- Crosses a fence panel above or below the opening where packs enter a machine.
- Datum: middle of the panel's width.
- Ends: it meets two upright 30 mm square tubes whose facing sides are 1,130 mm apart.
- A 30 mm upright tube stands against it at +120 mm. Wire mesh is welded to its outer face.
- A clear sheet lies against its inner face, held by 4.8 mm tapping screws at -530, -230 and +70 mm.
- Load: a person leans on it with 500 N, anywhere along its length.
- The frame around it is S235 and is powder-coated after welding.
- 40 a year.

The frame tubes are 30 mm square, and both mesh and clear sheet need faces level with theirs, so the transom is 30 mm square too. It is sawn square to 1,130 mm and welded between the uprights.

A wall of 1.5 mm is enough. Leaning with 500 N near the middle makes about 140 N·m, and with some 1,390 mm³ left at the nearest screw hole the stress is 100 MPa in S235, even with the ends taken as free to turn.

Three 3.8 mm pilot holes go through the inner wall only. The tapping screws cut their own thread there, and the outer face under the mesh stays whole. Both transoms of a panel use the same drilling, one above the opening and one below. Powder coating follows with the complete panel.

CAD program (OpenSCAD, mm):

```openscad
// Transom.

$fn = 96;

FRAME = 30;
INFEED = 1190;
INFILL_SCREW_X = [-530, -230, 70];
FRAME_WALL = 1.5;
eps = 0.01;

module rounded_rectangle(w, h, r) {
    offset(r = r) square([w - 2 * r, h - 2 * r], center = true);
}

// EN 10219 hollow section; its corner radius is two walls.
module box_section(w, h, wall) {
    difference() {
        rounded_rectangle(w, h, 2 * wall);
        rounded_rectangle(w - 2 * wall, h - 2 * wall, wall);
    }
}

module transom() {
    difference() {
        rotate([90, 0, 90])
            linear_extrude(INFEED - 2 * FRAME, center = true)
                box_section(FRAME, FRAME, FRAME_WALL);

        // pilots for tapping screws
        for (x = INFILL_SCREW_X)
            translate([x, -FRAME / 2 - eps, 0])
                rotate([-90, 0, 0])
                    cylinder(d = 3.8, h = FRAME / 2 + eps);
    }
}

transom();
```
